- Two lead batteries stand side by side in a mobile robot, and one of these parts at each end must hold both down and stop them sliding endways.
- Datum: the batteries' end face, at their underside, on the line where the two meet.
- Each battery is 77 mm wide, 167 mm high and nominally 181 mm long; other makes run from 176 to 186 mm.
- Terminal recesses in the lids begin 48 mm either side of the datum line.
- It stands level with the batteries' underside. Two M5 threads lie 24 mm out from the end face, 22 mm either side of the line.
- Foam pads, 50 x 16 x 6 mm, go between part and battery, and should be squeezed by a third.
- Load: the pair weighs 12.4 kg; take that weight upward, shared by both ends, so 61 N each.
- It is fitted by hand through a rear doorway. 400 a year.

One strip that laps over both lids does the work of two. It is 3 mm S235, laser-cut, bent into a Z and zinc-plated. At 60 mm wide it reaches 30 mm onto each battery and stays 18 mm clear of the terminal recesses.

The upright stands 4 mm from the end face, and the lip 4 mm above the lid. Each gap squeezes a 6 mm pad by a third, which holds the batteries without hard contact.

Battery length is the main unknown. The foot has two 10 x 5.5 mm slots, so each clamp slides 2.5 mm either way on its M5 screws. Two clamps together cover 176 to 186 mm.

With 61 N under the lip, 34 mm from the screws, the foot sees 2.1 N m. Across the slots that is about 28 MPa, low for this steel.

The model, in build123d:

```python
"""Battery clamp. The origin lies on the upright's inner face, 4 mm out from the batteries' end face and level with their underside; x points away from them."""

from build123d import *

HEAVY_SHEET = 3
BATTERY = (77, 181, 167)
CLAMP_GAP = 4
CLAMP_SLOT, CLAMP_SLOT_AT = (10, 5.5), 20  # each clamp slides 2.5 either way: batteries from 176 to 186 long fit
CLAMP_SCREWS = (44, BATTERY[1] + 2 * (CLAMP_GAP + CLAMP_SLOT_AT))
BACK = (0, 1, 0)
BATTERY_CLAMP = ([(-24, BATTERY[2] + CLAMP_GAP + 1.5), (1.5, BATTERY[2] + CLAMP_GAP + 1.5), (1.5, 1.5), (31, 1.5)], HEAVY_SHEET, 60)


def strip(line, t, width):
    with BuildPart() as bent:
        with BuildLine(Plane.XZ):
            FilletPolyline(*line, radius=1.5 * t)
        (x0, z0), (x1, z1) = line[:2]
        with BuildSketch(Plane((x0, 0, z0), x_dir=BACK, z_dir=(x1 - x0, 0, z1 - z0))):
            Rectangle(width, t)
        sweep()
    return bent.part


with BuildPart() as clamp:
    add(strip(*BATTERY_CLAMP))
    with BuildSketch(), Locations((CLAMP_SLOT_AT, 0)), GridLocations(0, CLAMP_SCREWS[0], 1, 2):
        SlotOverall(*CLAMP_SLOT)
    extrude(amount=HEAVY_SHEET, mode=Mode.SUBTRACT)

result = clamp.part
```
